We need a landing leg that joins the frame of a 101 kg cargo drone to its skid. Heights are from the ground. The upper socket is upright, bored 28.2 mm, with its mouth at 612 and its shoulder at 661. The lower socket is also upright and bored 28.2, with its mouth at 102.5 and its shoulder at 60, and its axis stands 239 mm to one side. An M5 bolt crosses each socket level, at 636 and 81.5. Seen from above, with the offset pointing to 0 degrees, the upper bolt lies at -76.2 degrees and the lower at -46.2. A clamp for the load rack, 16 mm high, grips the leg at 587 and needs it straight and 28 mm round there. A hard landing puts 1240 N up through the foot. It lives outdoors, and we need 240 a year.

The two sockets are parallel but 239 mm apart, so one tube with two equal and opposite bends in a single plane joins them without any weld in the loaded length. The sockets fix the outside at 28 mm, which leaves the wall to choose.

If the foot gives no restraint, the moment at the top is 1240 N x 0.239 m = 296 N m. A 3 mm wall has a section modulus of 1334 mm³, so the stress is 222 MPa, under the 276 of 6061-T6. The tube is bent in the softer T4 temper and then aged to T6.

The bends have a 112 mm radius, four diameters, which is gentle on the wall. The upper one begins at about 561, which leaves the clamp a straight length. The lower one ends just above the socket's mouth. The 5.5 mm cross holes are turned 30 degrees from each other, so they must be drilled with the bend plane located.

The part in OpenSCAD (millimetres):

```openscad
// Leg B.

$fn = 192;
eps = 0.01;

RING_R = 445;
ARM_Z = 680;
APOTHEM = RING_R * cos(30);
CLEAR_M5 = 5.5;
TUBE_D = 45;
LEG_D = 28;
LEG_WALL = 3;
LEG_BEND_R = 112;
BUFFER_H = 14;
SKID_X = 506;
SKID_Z = TUBE_D / 2 + BUFFER_H;
FOOT_Y = 358;
LEG_TOP = 661;
LEG_HIP = 530;
LEG_KNEE = 135;
LEG_BOTTOM = SKID_Z + 23.5;
LEG_X = APOTHEM * cos(30);
LEG_Y = APOTHEM * sin(30);
LEG_SPLAY = norm([SKID_X - LEG_X, FOOT_Y - LEG_Y]);
LEG_HEADING = atan2(FOOT_Y - LEG_Y, SKID_X - LEG_X);
LEG_SOCKET_BOLT = 44;
SKID_SOCKET_BOLT = 45;
LEG_HOLES = [
    [ARM_Z - LEG_SOCKET_BOLT, 120 - LEG_HEADING],
    [SKID_Z + SKID_SOCKET_BOLT, 90 - LEG_HEADING]
];  // height, heading

LEG_BEND = atan2(LEG_SPLAY, LEG_HIP - LEG_KNEE);  // angle of each bend
SETBACK = LEG_BEND_R * tan(LEG_BEND / 2);         // corner to start of bend

module bend(d) {
    rotate_extrude(angle = LEG_BEND)
        translate([LEG_BEND_R, 0])
            circle(d = d);
}

// A solid bar along the leg's centre line, longer by over at both ends.
module bar(d, over = 0) {
    // top
    translate([0, 0, LEG_HIP + SETBACK - eps])
        cylinder(d = d, h = LEG_TOP - LEG_HIP - SETBACK + eps + over);

    // hip
    translate([LEG_BEND_R, 0, LEG_HIP + SETBACK])
        rotate([90, 0, 0])
            rotate([0, 0, 180])
                bend(d);

    // slope
    translate([0, 0, LEG_HIP])
        rotate([0, 180 - LEG_BEND, 0])
            translate([0, 0, SETBACK - eps])
                cylinder(d = d, h = norm([LEG_SPLAY, LEG_HIP - LEG_KNEE]) - 2 * SETBACK + 2 * eps);

    // knee
    translate([LEG_SPLAY - LEG_BEND_R, 0, LEG_KNEE - SETBACK])
        rotate([90, 0, 0])
            bend(d);

    // bottom
    translate([LEG_SPLAY, 0, LEG_BOTTOM - over])
        cylinder(d = d, h = LEG_KNEE - SETBACK - LEG_BOTTOM + eps + over);
}

module leg(hand) {
    difference() {
        bar(LEG_D);
        bar(LEG_D - 2 * LEG_WALL, over = 1);
        for (i = [0, 1])
            translate([i * LEG_SPLAY, 0, LEG_HOLES[i][0]])
                rotate([0, 90, hand * LEG_HOLES[i][1]])
                    cylinder(d = CLEAR_M5, h = 2 * LEG_D, center = true);
    }
}

leg(-1);
```
